- Clamps the outer rings of a pair of angular contact bearings in an aluminium housing, and holds the seal in front of them.
- Datum: the housing's front face and the screw's axis.
- Bearings: 28 mm outside, in a 28 mm bore of the housing; the front ring lies 2 mm below the face. Only the ring from 23.5 to 28 across may be touched; the cage inside it lies 0.3 mm deeper. The pair's width varies by a few tenths.
- A 17 mm collar turns in the middle at 3,000 rpm and stands 4 mm out of the face. The lip seal, 17 × 23 × 3, runs on it.
- Housing threads: four M3, 8 deep, on a 25 mm square.
- Axial load up to 1,080 N outward.
- Room: 23.5 mm round the axis, and 11 mm in front of the face, where a carriage may come in a crash.
- Dust and solder smoke; 1,000 a year.

The clamping has to work for the narrowest pair of bearings, so the flange must never bottom on the housing. I give the spigot 2.5 mm for a 2 mm recess. The flange then stands 0.5 mm clear, and the screws always squeeze the rings.

It is milled from C45 bar and blackened. The flange is 34 mm square and 5 thick, and with the spigot the part is 7.5 mm long. Steel suits the thin section: only 2 mm remain under the sunk screw heads. Each M3 takes at most 1,080/4 = 270 N on top of its preload.

The spigot is 27.98 mm across to slip into the bore. Its 21 mm hole clears the 17 mm collar. From the front a 23 mm seat, 4 deep, takes the 3 mm seal and puts its lip on the collar. With the heads flush, the whole part stands 5.5 mm out of the housing, half of the room in front.

The model, in build123d:

```python
"""Retainer. Its flange lies on z = 0, and the spigot below it clamps the outer rings.

z points out of the housing, and z = 0 stands 0.5 mm in front of the housing's face.
"""

from build123d import *

CLEARANCE = {3: 3.4, 4: 4.5, 5: 5.5}  # ISO 273, medium
COUNTERBORE = {3: 6.5, 4: 8, 5: 9.5}
BREAK = 0.3  # chamfer on the spigot's end
LEAD_IN = 0.5  # chamfer on the seal's seat
SLIP = 0.02  # comes off the spigot's diameter
JOURNAL_D = 12
FIXED_BEARING = (JOURNAL_D, 17.1, 23.5, 28)  # 7001, two back to back
SHOULDER_D = 21  # in housing and retainer, between the bearings and each seal
RETAINER_W = 34
RETAINER_T = 5
RETAINER_R = 3
RETAINER_HOLES = 25
RETAINER_SINK = 3
SPIGOT_L, SEAL_SEAT = 2.5, 4
SEAL_D = 23


def grid(x, y, across, along):
    return [(x + i * across / 2, y + j * along / 2) for i, j in ((-1, -1), (1, -1), (1, 1), (-1, 1))]


RETAINER_OUTLINE = [(x, y, RETAINER_R) for x, y in grid(0, 0, RETAINER_W, RETAINER_W)]
UNDER_PLANE = (Align.CENTER, Align.CENTER, Align.MAX)


def outline(plane, corners):
    """A sketch through corners (u, v, radius)."""
    with BuildSketch(plane) as sketch:
        Polygon(*[corner[:2] for corner in corners], align=None)
        for u, v, radius in corners:
            if radius:
                fillet(sketch.vertices().sort_by_distance((u, v, 0))[0], radius)
    return sketch.sketch


def bored(d, depth, lead_in=LEAD_IN):
    Hole(d / 2, depth)
    Cone(d / 2, d / 2 + lead_in, lead_in, align=UNDER_PLANE, mode=Mode.SUBTRACT)


def counterbored(m, sink, depth):
    CounterBoreHole(CLEARANCE[m] / 2, COUNTERBORE[m] / 2, sink, depth)


with BuildPart() as retainer:
    extrude(outline(Plane.XY, RETAINER_OUTLINE), RETAINER_T)
    Cylinder((FIXED_BEARING[3] - SLIP) / 2, SPIGOT_L, align=UNDER_PLANE)
    chamfer(retainer.edges().sort_by(Axis.Z)[0], BREAK)
    with Locations((0, 0, RETAINER_T)):
        bored(SEAL_D, SEAL_SEAT)
        Hole(SHOULDER_D / 2, RETAINER_T + SPIGOT_L)
        with GridLocations(RETAINER_HOLES, RETAINER_HOLES, 2, 2):
            counterbored(3, RETAINER_SINK, RETAINER_T)

result = retainer.part
```
